This piece holds a motor and a rotor shaft of a toy quadcopter so that their gears mesh at 11.375 mm centres, in warm and humid air; 400,000 a year. From the rotor axis (x outward) and the pod flange it rests on (z = 0), the motor, 8.5 x 20 with its plugged leads at the lower end, hangs from z = 0 at x = −11.375, and two bushes of 4 x 2 mm span 10 on the rotor axis, the upper one's top at z = 0.8. The upper shell has a screw boss at x = −23.5, z = 2.3, sockets of 1.72 mm at (0, ±11.5) from z = 5.0 to 7.3, and a rib over (11.5, 0) at z = 4.8; a gear of 10.05 radius turns between z = 2.3 and 4.4, its hub of 1.9 radius reaches down to z = 1.5, and the pod's mouth is 13.1 wide at x = 0. Loads are 0.54 N of lift, 12 mN m at the rotor and 2 at the motor.

The gear centres must not depend on how two pieces fit together, so motor sleeve and shaft tube are one moulding, cored from the same side of the tool but for the upper bush's seat. PA6 stands the motor's warmth. It grows in room air by some 0.08 mm over the centre distance, and by about 0.16 mm where the air stays humid, which the teeth have to absorb. The teeth as drawn can't absorb the larger figure: their contact ratio falls from 1.19 in room air to 0.98, so that one pair parts before the next one meets. The bushes, pressed in by 0.05 mm, come loose there too, as their 3.95 mm seats grow by 0.055 mm. In humid air PA6 therefore misses the need. The carrier must be moulded in PBT, which stands the same warmth and hardly grows in damp, and the gears must be run in one that has been kept in humid air before the tools are released.

The sleeve grips half the can. Its bore is 8.3 mm for an 8.5 can, because damp and heat take about half of that grip in room air, and some 0.14 of the 0.2 mm where the air stays humid; a 2.2 mm slit lets it spring, also in PBT, where damp takes almost none of the grip. At the plate the bore opens to 8.5 mm, an undercut of 0.1 mm a side that strips off the core, as the slit lets the sleeve give once its outside is clear of the tool; the core must stay in it until then. The slit runs out to the plate's edge, so the leads are laid in sideways with their plug on. The last 4 mm are three fingers, with air between them.

The plate is only 0.8 mm thick. A cross beam 1.9 mm high, with gussets below, stiffens it and stays under the gear. Two 1.8 mm posts press into the shell's sockets; with the screw eye they resist lift and tilting.

The model, in FreeCAD:

```python
"""Carrier."""

import math
import FreeCAD as App
import Part
from FreeCAD import Vector

SEAM = 75  # where the shells meet, above the floor
WALL = 0.9
CLEAR_R = 0.95
BOSS_R = 1.8
NECK_X = -23.5
MODULE, PINION_TEETH, GEAR_TEETH = 0.35, 9, 56
MOTOR_X = -MODULE * (PINION_TEETH + GEAR_TEETH) / 2  # nothing is added for backlash: the nylon carrier grows by 0.7% in room air
MOTOR_D = 8.5
MOTOR_L = 20
PRESS = 0.05
MOTOR_PRESS = 0.2
PLAY = 0.1  # a side, between mouldings
POD_SEAT = 69.3
CARRIER_Z, CARRIER_T, CARRIER_RIB = POD_SEAT + WALL, 0.8, 1.9
BUSH_D = 4
BUSH_L = 2
BUSH_SPAN = 10
MOTOR_SLEEVE_R, MOTOR_SLEEVE_L, MOTOR_RELIEF, MOTOR_GRIP, MOTOR_SLIT, SLIT_ANGLE = 4.85, 10.5, 1.5, 4.4, 2.2, 145  # it takes half the can of an 8520 motor
MOTOR_FINGER_L, MOTOR_FINGER_GAP, CARRIER_WEB_H, CARRIER_VENT_R = 4, 4, 6, 2.3
TUBE_R, TAIL_EYE_H, POST_X, POST_R = 2.8, 2.3, 11.5, 0.9
SIDE_POSTS = [(0, POST_X), (0, -POST_X)]  # pressed into sockets of the upper shell
POST_DEPTH = 2.5
EAR_W = 2.2
POD_X = -11.7
POD_ROWS = [(47.3, 5.7, -10.8, 5.55), (52, 5.9, -5.4, 5.8), (58, 6.1, -1.2, 6.2), (64, 6.3, 1.0, 6.9), (POD_SEAT, 6.5, 1.8, 7.4)]
POD_WALL = 0.75

ORIGIN, Z_AXIS = Vector(0, 0, 0), Vector(0, 0, 1)


def slope(degrees):
    return math.tan(math.radians(degrees))


def pin(radius, start, end, draft=0.5):
    """A round pin along z that has its radius at its end, and widens toward its start."""
    height = abs(end - start)
    root = radius + height * slope(draft)
    base, direction = Vector(0, 0, start), Vector(0, 0, end - start)
    return Part.makeCone(root, radius, height, base, direction) if draft else Part.makeCylinder(radius, height, base, direction)


def block(xs, ys, start, end, draft=0.5):
    """A rib or block along z that spans xs and ys at its end, and widens toward its start."""
    grow = abs(end - start) * slope(draft)
    (x0, x1), (y0, y1) = sorted(xs), sorted(ys)
    wires = []
    for z, g in ((start, grow), (end, 0)):
        points = [Vector(x0 - g, y0 - g, z), Vector(x1 + g, y0 - g, z), Vector(x1 + g, y1 + g, z), Vector(x0 - g, y1 + g, z)]
        wires.append(Part.makePolygon(points + points[:1]))
    return Part.makeLoft(wires, True, True)


def teardrop(z, x0, r0, x1, r1):
    """The outline round two circles on the x axis, at height z."""
    sin = (r0 - r1) / (x1 - x0)
    cos = math.sqrt(1 - sin * sin)
    a, b = [[Vector(x + r * sin, side * r * cos, z) for side in (1, -1)] for x, r in ((x0, r0), (x1, r1))]
    return Part.Wire([
        Part.Arc(a[0], Vector(x0 - r0, 0, z), a[1]).toShape(),
        Part.LineSegment(a[1], b[1]).toShape(),
        Part.Arc(b[1], Vector(x1 + r1, 0, z), b[0]).toShape(),
        Part.LineSegment(b[0], a[0]).toShape(),
    ])


_, pod_r, pod_end_x, pod_end_r = POD_ROWS[-1]
bottom, ear, post_top = CARRIER_T - BUSH_SPAN, POST_X + POST_R + 0.1, SEAM + POST_DEPTH - CARRIER_Z

post = pin(POST_R, 0, post_top, 0)
post = post.makeChamfer(0.3, [e for e in post.Edges if e.CenterOfMass.z > post_top - 0.01])

outlines = [
    teardrop(0, POD_X, pod_r + 0.2, pod_end_x, pod_end_r + 0.2),
    teardrop(0, NECK_X, BOSS_R + 0.6, POD_X, 4.5),
    teardrop(0, pod_end_x, 3.5, POST_X - 0.1, POST_R + 0.2),
]
plates = [Part.Face(outline).extrude(Vector(0, 0, CARRIER_T)) for outline in outlines]
carrier = plates[0].multiFuse(plates[1:]).removeSplitter()
for x, y in [(-4.7, 3.6), (-4.7, -3.6), (4.3, 3.1), (4.3, -3.1)]:  # cooling air
    carrier = carrier.cut(Part.makeCylinder(CARRIER_VENT_R, CARRIER_T + 2, Vector(x, y, -1)))

# the beam across the arm that carries the side posts, and the rib along the tail
r, y = EAR_W / 2, ear - EAR_W / 2
slot = Part.Wire([
    Part.Arc(Vector(r, y, 0), Vector(0, ear, 0), Vector(-r, y, 0)).toShape(),
    Part.LineSegment(Vector(-r, y, 0), Vector(-r, -y, 0)).toShape(),
    Part.Arc(Vector(-r, -y, 0), Vector(0, -ear, 0), Vector(r, -y, 0)).toShape(),
    Part.LineSegment(Vector(r, -y, 0), Vector(r, y, 0)).toShape(),
])
beam = Part.Face(slot).extrude(Vector(0, 0, CARRIER_RIB))
beam = beam.cut(Part.makeCylinder(TUBE_R - 0.4, CARRIER_RIB + 2, Vector(0, 0, -1)))
rib = Part.makeBox(MOTOR_X - NECK_X, WALL, CARRIER_RIB, Vector(NECK_X, -WALL / 2, 0))

sleeve = pin(MOTOR_SLEEVE_R, 0, -MOTOR_SLEEVE_L).translated(Vector(MOTOR_X, 0, 0))
tube = pin(TUBE_R, 0, bottom)
web = block((MOTOR_X, 0), (-0.4, 0.4), 0, -CARRIER_WEB_H)

# gussets under the beam, which also centre it in the pod's mouth
mouth = pod_end_r - POD_WALL - 0.25
profile = [(mouth, 0), (-mouth, 0), (0.05 - mouth, -2), (1 - TUBE_R, -7), (TUBE_R - 1, -7), (mouth - 0.05, -2), (mouth, 0)]
gussets = Part.Face(Part.makePolygon([Vector(-1, y, z) for y, z in profile])).extrude(Vector(2, 0, 0))
gussets = gussets.common(block((-0.38, 0.38), (-ear, ear), 0, bottom))

tail_eye = pin(BOSS_R, 0, TAIL_EYE_H).translated(Vector(NECK_X, 0, 0))
front_post = pin(POST_R, 0, SEAM - CARRIER_Z).translated(Vector(POST_X, 0, 0))
side_posts = [post.translated(Vector(x, y, 0)) for x, y in SIDE_POSTS]
for shape in [beam, rib, sleeve, tube, web, gussets, tail_eye, front_post] + side_posts:
    carrier = carrier.fuse(shape).removeSplitter()

grip = (MOTOR_D - MOTOR_PRESS) / 2
motor_cuts = [
    pin(grip, -MOTOR_GRIP, 0, 0),
    pin(grip, -MOTOR_L, -MOTOR_GRIP),
    pin(2.4, -1, 3, 0),
    # The bore opens to the can's size at the plate, where the sleeve can't spring
    Part.makeCone(grip, MOTOR_D / 2, MOTOR_RELIEF, Vector(0, 0, -MOTOR_RELIEF)),
    Part.makeCone(MOTOR_D / 2 + PLAY, grip, 0.5, Vector(0, 0, -MOTOR_SLEEVE_L)),
    # The slit runs out to the plate's edge, so that the leads are laid in with their plug on
    block((3.7, MOTOR_D + 2), (-MOTOR_SLIT / 2, MOTOR_SLIT / 2), -MOTOR_L, 2),
]
# the sleeve ends in three fingers, between which air reaches the can
gap = block((-2, 2), (-MOTOR_FINGER_GAP / 2, MOTOR_FINGER_GAP / 2), -MOTOR_L, MOTOR_FINGER_L - MOTOR_SLEEVE_L)
gap = gap.translated(Vector(grip, 0, 0))
motor_cuts += [gap.rotated(ORIGIN, Z_AXIS, angle) for angle in (0, 120, 240)]
for shape in motor_cuts:
    carrier = carrier.cut(shape.rotated(ORIGIN, Z_AXIS, SLIT_ANGLE).translated(Vector(MOTOR_X, 0, 0)))

seat = (BUSH_D - PRESS) / 2
profile = [
    (0, CARRIER_T), (0, bottom), (seat + 0.2, bottom), (seat, bottom + 0.3), (seat, bottom + BUSH_L), (1.7, bottom + BUSH_L),
    (1.6, CARRIER_T - BUSH_L), (seat, CARRIER_T - BUSH_L), (seat, CARRIER_T - 0.3), (seat + 0.2, CARRIER_T), (0, CARRIER_T),
]
bore = Part.Face(Part.makePolygon([Vector(x, 0, z) for x, z in profile])).revolve(ORIGIN, Z_AXIS, 360)
carrier = carrier.cut(bore)
carrier = carrier.cut(Part.makeCylinder(CLEAR_R, TAIL_EYE_H + 2, Vector(NECK_X, 0, -1)))

result = carrier.removeSplitter()
Part.show(result)
```
